A robot's connector box has a service lid over a window in its top sheet, opened to change a battery. We need the seal between lid and sheet, 300 a year.

- The window is 152 × 66 mm with 6 mm corners; its centre is the datum.
- The sheet is flat for 90 mm to either side across the box. Along the box it is flat for 48 mm toward the robot and 47 mm the other way, where a bend begins.
- Six M4 screws pass through, at −83, 0 and 83 mm across and ±40 mm along.
- The gap is 1.5 mm when the lid's top is level with the edges of the box's sides. No stop holds it there: the screws are tightened just that far and set with threadlocker.
- It keeps out dust and splashes, and must seal again after the lid has been off.

Thin sheet on six screws cannot press hard between them, so the seal has to be soft. I use closed-cell EPDM foam, 2 mm thick. The 1.5 mm gap squeezes it by a quarter, which calls for little force and lets it recover when the lid comes off. Driven tight, the screws would crush the foam round them, and it might not recover. So turn them in a little at a time, each in turn, and stop when the lid is level with the box's sides.

The outside is 180 × 94 mm. That fills the flat width and stops where the sheet starts to bend, so no edge rides up on the curve. The inside follows the window. What remains is a band 14 mm wide on all four sides, and the screws run along its middle. Each 4.5 mm hole leaves at least 4.75 mm of foam toward the window and as much toward the outside.

It is cut by laser from sheet as one closed frame, so no corner has a joint to leak, and no cutting die is needed.

The part in FreeCAD (millimetres):

```python
"""Lid gasket. Closed-cell EPDM."""

import FreeCAD as App
import Part
from FreeCAD import Vector

CLEARANCE = {3: 3.4, 4: 4.5, 5: 5.5, 6: 6.6, 8: 9, 10: 11, 16: 17.5}

SHEET_T, SHEET_BEND = 3, 3
BOX_W = 190
PANEL_SEAL_GAP = 2  # another seal, round the rim of the sheet under this gasket; gap is its room on each side
PANEL_W = BOX_W - 2 * (SHEET_T + PANEL_SEAL_GAP)
BOX_LID_WINDOW = (152, 66, 6)
BOX_LID_SCREWS = [(u, v) for u in (-83, 0, 83) for v in (-40, 40)]
LID_GASKET_T, LID_GASKET_LENGTH = 2, 94
BOX_LID_HOLES_D = CLEARANCE[4]


def rounded_plate(width, length, radius, t):
    """A plate centred on the origin in x and y, with its upright edges rounded."""
    plate = Part.makeBox(width, length, t, Vector(-width / 2, -length / 2, 0))
    upright = [e for e in plate.Edges if e.BoundBox.ZLength > t / 2]
    return plate.makeFillet(radius, upright)


gasket = rounded_plate(PANEL_W, LID_GASKET_LENGTH, SHEET_BEND, LID_GASKET_T)
gasket = gasket.cut(rounded_plate(*BOX_LID_WINDOW, LID_GASKET_T))
for u, v in BOX_LID_SCREWS:
    gasket = gasket.cut(Part.makeCylinder(BOX_LID_HOLES_D / 2, LID_GASKET_T, Vector(u, v, 0)))

result = gasket
Part.show(result)
```
